- Closes the rear of a servo motor, carries its rear bearing and supports the encoder. Datum: joint face with the housing, rearward positive; x and y from the shaft axis.
- Housing: bore 166 mm, 7 deep, to be sealed; eight M6 threads at (±80, ±46) and (±46, ±80); a 4 mm dowel at (26, -84), 4 proud. Its outline is 179 mm square with corners recessed to 58 from the axis for bolt access.
- Bearing 72 x 19 from -18 to +1. It must slide axially, pushed forward by a 71 mm wave spring in 3 mm of room.
- The 30 mm shaft ends at +3; an 18 mm tail passes on through.
- At +12: encoder tether, M3 at (±39, 0); encoder cover, bored 100, M4 at (±46, ±46), also sealed.
- Winding jumpers lie between radii 55 and 77, up to 3 mm short of the datum.
- 410 N across the bearing, 250 N from the spring; about 110 °C, IP65.
- 3,000 a year.

The shield must line up a bearing, a housing and a cover, so all three registers are turned on one casting. At 3,000 a year a gravity die in A356 pays.

The plate is 12 mm thick overall but cored to 7 mm from the front. Eight 6 mm ribs tie the bearing hub to the rim and end 2 mm ahead of the joint, short of the jumpers. The hub is 86 mm across, 7 mm of wall round the seat.

The seat is 72.03 mm, so the outer ring slides, and its floor lies at +4 to leave the spring its 3 mm. The 165.93 mm spigot carries an O-ring groove of 162.9 mm, which squeezes a 2 mm cord by 22%. Behind, a 99.9 mm ring centres and seals the cover in the same way. The 22 mm hole clears the shaft tail by 2 mm all round. A 4.3 mm dowel hole only sets the angle, leaving centring to the spigot.

The part in CadQuery (millimetres):

```python
"""Rear shield."""

from math import hypot, radians, tan
import cadquery as cq

FRAME = 180
TIE_LONG, TIE_SHORT = 80, 46  # the eight screws at each end of the housing
TIE_POINTS = [(i * a, j * b) for a, b in ((TIE_LONG, TIE_SHORT), (TIE_SHORT, TIE_LONG)) for i in (1, -1) for j in (1, -1)]
DOWEL_AT = (26, -84)
DOWEL_L = 10
DOWEL_SUNK = 6
DOWEL_HOLE = 4.3
DOWEL_CLEAR = DOWEL_L - DOWEL_SUNK + 1
REGISTER_D = 166
SPIGOT_D, SPIGOT_H, SPIGOT_BORE = REGISTER_D - 0.07, 6.5, 156
RING_GROOVE_D = 162.9
RING_GROOVE_FROM = 2
RING_GROOVE_W = 2.7
LEAD_IN = 0.5
STOCK = 1.2  # on faces that are turned
OUTER_DRAFT = 1.5
INNER_DRAFT = 3
RIB_T, RIB_COUNT, ROOT_R = 6, 8, 1.5
FLANGE_T = 18
REAR_BEARING = (30, 72, 19, 44, 60, 12)  # 6306, floating
REAR_BEARING_AT = 256
REAR_BEARING_TO = REAR_BEARING_AT + REAR_BEARING[2]
REAR_SEAT_D = REAR_BEARING[1] + 0.03
WAVE_ROOM = 3
HOUSING_W, HOUSING_L = 179, 256
HOUSING_TO = FLANGE_T + HOUSING_L
RECESS, RECESS_BEVEL = 58, 10  # the corner recesses that clear the mounting bolts
SHIELD_T, SHIELD_WALL, SHIELD_RIB_H, REAR_HUB_D, SHIELD_HOLE = 12, 7, 2, 86, 22
SHIELD_SCREW_HOLE, SHIELD_CBORE, SHIELD_CBORE_DEPTH = 6.6, 11, 6.5
COVER_REGISTER_D, COVER_RING_BORE, COVER_RING_H = 100, 90, 5.5
COVER_SPIGOT_D = COVER_REGISTER_D - 0.1
COVER_GROOVE_D = 97.7
COVER_GROOVE_FROM = 1.8
COVER_GROOVE_W = 2.1
COVER_SCREWS = 92
COVER_THREAD = 8.5
COVER_DRILLED = 11
COVER_BOSS = 10
TETHER_SCREWS = 78
TETHER_THREAD = 7
TETHER_DRILLED = 9
DRILL_POINT = 140


def slope(angle):
    return tan(radians(angle))


def square(spacing):
    return [(i * spacing / 2, j * spacing / 2) for i in (1, -1) for j in (1, -1)]


def turned(*corners):
    """A turned piece; its corners are (radius, station) or (radius, station, fillet)."""
    outline = cq.Face.makeFromWires(cq.Wire.makePolygon([cq.Vector(c[0], 0, c[1]) for c in corners], close=True))
    for radius in sorted({corner[2] for corner in corners if len(corner) == 3}):
        places = [corner[:2] for corner in corners if corner[2:] == (radius,)]
        outline = outline.fillet2D(radius, [v for v in outline.Vertices() if any(hypot(v.X - x, v.Z - z) < 0.001 for x, z in places)])
    return cq.Workplane("XZ").add(outline.outerWire()).toPending().revolve(360, (0, 0, 0), (0, 1, 0))


def drilled(d, depth, point=DRILL_POINT):
    """A blind hole that runs down from z = 0 and ends in the drill's point."""
    return turned((0, 0), (d / 2, 0), (d / 2, -depth), (0, -depth - d / 2 / slope(point / 2)))


def tapped(d, pitch, thread, depth, point=DRILL_POINT):
    """A blind tapped hole that runs down from z = 0."""
    return drilled(d - pitch, depth, point).union(cq.Workplane("XY").circle(d / 2).extrude(-thread))


def rib_pockets(inner, outer, bosses, boss_d):
    """The pockets between the radial ribs of an end shield."""
    pockets = cq.Sketch().circle(outer).circle(inner, mode="s")
    for i in range(RIB_COUNT // 2):
        pockets = pockets.rect(FRAME, RIB_T, angle=i * 360 / RIB_COUNT, mode="s")
    return pockets.push(bosses).circle(boss_d / 2, mode="s").reset().clean().vertices().fillet(3).reset()


def cored(outline, station, depth):
    """Drafted pockets with rounded floors, sunk behind the plane of their outline."""
    return (
        cq.Workplane("XY", origin=(0, 0, station))
        .placeSketch(outline)
        .extrude(depth, taper=INNER_DRAFT)
        .faces(">Z")
        .edges()
        .fillet(min(ROOT_R, depth / 4))
    )


def spigot_cut(way):
    """What the lathe takes off a joint face at z = 0 and off its spigot, which points along way."""
    r, groove = SPIGOT_D / 2, RING_GROOVE_D / 2
    corners = [(FRAME, 0), (r, 0), (r, RING_GROOVE_FROM), (groove, RING_GROOVE_FROM), (groove, RING_GROOVE_FROM + RING_GROOVE_W),
               (r, RING_GROOVE_FROM + RING_GROOVE_W), (r, SPIGOT_H - LEAD_IN), (r - LEAD_IN - 1, SPIGOT_H + 1), (FRAME, SPIGOT_H + 1)]
    return turned(*[(x, way * z) for x, z in corners])


def body_corners():
    """One quarter of the body's outline, from the side round the corner recess to the top."""
    edge, bevel = HOUSING_W / 2, RECESS + RECESS_BEVEL
    return [(edge, RECESS), (bevel, RECESS), (RECESS, bevel), (RECESS, edge)]


def all_round(quarter):
    half = quarter + [(-x, y) for x, y in reversed(quarter)]
    return half + [(-x, -y) for x, y in half]


REAR_HUB_END = REAR_BEARING_AT - HOUSING_TO
REAR_SEAT_FLOOR = REAR_BEARING_TO + WAVE_ROOM - HOUSING_TO
TETHER_POINTS = [(-TETHER_SCREWS / 2, 0), (TETHER_SCREWS / 2, 0)]


def shield_casting():
    """The rear shield as it leaves the die, which parts at its joint face."""
    back, floor, ring_end = SHIELD_T + STOCK, SHIELD_T - SHIELD_WALL, SHIELD_T + COVER_RING_H
    seat, hub, rim, spigot, hole = REAR_SEAT_D / 2 - STOCK, REAR_HUB_D / 2, SPIGOT_BORE / 2, SPIGOT_D / 2 + STOCK, SHIELD_HOLE / 2 - STOCK
    ring_out, ring_in, relief = COVER_SPIGOT_D / 2 + STOCK, COVER_RING_BORE / 2 - STOCK, REAR_BEARING[4] / 2
    corners = all_round(body_corners())
    outline = cq.Sketch().polygon(corners + corners[:1]).vertices().fillet(1.5).reset()
    casting = cq.Workplane("XY", origin=(0, 0, -STOCK)).placeSketch(outline).extrude(back + STOCK, taper=OUTER_DRAFT)
    # spigot and bearing hub in front, the cover's register behind
    casting = casting.union(
        turned((0, 0), (spigot + 2, 0), (spigot + 2, -STOCK), (spigot, -STOCK, ROOT_R), (spigot - 0.2, -SPIGOT_H), (rim + 0.6, -SPIGOT_H), (rim + 0.3, -SHIELD_RIB_H),
               (hub + 0.6, -SHIELD_RIB_H), (hub, REAR_HUB_END), (0, REAR_HUB_END))
    )
    casting = casting.union(
        turned((ring_in - 2, SHIELD_T), (ring_out + 2, SHIELD_T), (ring_out + 2, back), (ring_out, back, ROOT_R), (ring_out - 0.2, ring_end), (ring_in + 0.2, ring_end),
               (ring_in, back, ROOT_R), (ring_in - 2, back))
    )
    ribs = rib_pockets(hub + 1, rim, square(COVER_SCREWS), COVER_BOSS)
    casting = casting.cut(cored(ribs, -SHIELD_RIB_H, floor + SHIELD_RIB_H))
    return casting.cut(
        turned((0, REAR_HUB_END), (seat, REAR_HUB_END), (seat - 0.8, REAR_SEAT_FLOOR - STOCK, ROOT_R), (relief, REAR_SEAT_FLOOR - STOCK), (relief - 0.2, floor, ROOT_R),
               (hole - 0.3, floor), (hole, back), (0, back))
    )


seat, ring, groove, end = REAR_SEAT_D / 2, COVER_SPIGOT_D / 2, COVER_GROOVE_D / 2, SHIELD_T + COVER_RING_H
groove_from = SHIELD_T + COVER_GROOVE_FROM
shield = shield_casting().cut(spigot_cut(-1))
# bearing seat, shaft hole and encoder face
shield = shield.cut(
    turned((0, REAR_HUB_END), (seat + LEAD_IN, REAR_HUB_END), (seat, REAR_HUB_END + LEAD_IN), (seat, REAR_SEAT_FLOOR), (SHIELD_HOLE / 2, REAR_SEAT_FLOOR),
           (SHIELD_HOLE / 2, SHIELD_T), (COVER_RING_BORE / 2, SHIELD_T), (COVER_RING_BORE / 2, end), (0, end))
)
# rear face, the cover's register and its ring groove
shield = shield.cut(
    turned((FRAME, SHIELD_T), (ring, SHIELD_T), (ring, groove_from), (groove, groove_from), (groove, groove_from + COVER_GROOVE_W), (ring, groove_from + COVER_GROOVE_W),
           (ring, end - LEAD_IN), (ring - LEAD_IN, end), (FRAME, end))
)
shield = (
    shield.copyWorkplane(cq.Workplane("XY", origin=(0, 0, SHIELD_T)))
    .pushPoints(TIE_POINTS)
    .cboreHole(SHIELD_SCREW_HOLE, SHIELD_CBORE, SHIELD_CBORE_DEPTH, SHIELD_T + 1)
)
for x, y in square(COVER_SCREWS):
    shield = shield.cut(tapped(4, 0.7, COVER_THREAD, COVER_DRILLED).translate((x, y, SHIELD_T)))
for x, y in TETHER_POINTS:
    shield = shield.cut(tapped(3, 0.5, TETHER_THREAD, TETHER_DRILLED).translate((x, y, SHIELD_T)))
shield = shield.cut(drilled(DOWEL_HOLE, DOWEL_CLEAR).rotate((0, 0, 0), (1, 0, 0), 180).translate((*DOWEL_AT, 0)))

result = shield
```
